Our oil-filled transformer has three threaded fittings: a drain valve on the tank, and a level gauge and a breather on the expansion vessel. Each needs a port on the outside of a steel wall, 3 or 4 mm thick, over an 18 mm hole. One design should serve all three.

Measured from the port's outer face, every fitting has an M20 x 1.5 thread reaching 16 mm in, and a sealing ring under a hexagon of up to 32 mm across flats. The heaviest fitting is 450 g. Oil pressure stays below 50 kPa. The port must be oil-tight for decades and survive fittings being changed. That makes 900 a year.

Pressure hardly matters here: 50 kPa on a 20 mm bore pushes with 16 N. What counts is a sound weld, a flat sealing face and enough thread.

S235 bar welds to the tank wall without trouble. The socket is a plain ring, drilled, tapped and parted on a lathe, then painted with the tank.

It is 40 mm across, because a 32 mm hexagon measures 37 mm over its corners and its whole seat should land on the face. At 25 mm long, with M20 x 1.5 right through, it leaves 9 mm beyond the fitting's thread. The fitting therefore pulls down on its sealing ring and never bottoms on the wall, whose 18 mm hole is smaller than the thread.

The model, in OpenSCAD:

```openscad
// Drain socket.

$fn = 96;

SOCKET_L = 25;
outer = 40;
inner = 20;
h = SOCKET_L;
eps = 0.01;

difference() {
    cylinder(d = outer, h = h);
    translate([0, 0, -eps])
        cylinder(d = inner, h = h + 2 * eps);
}
```
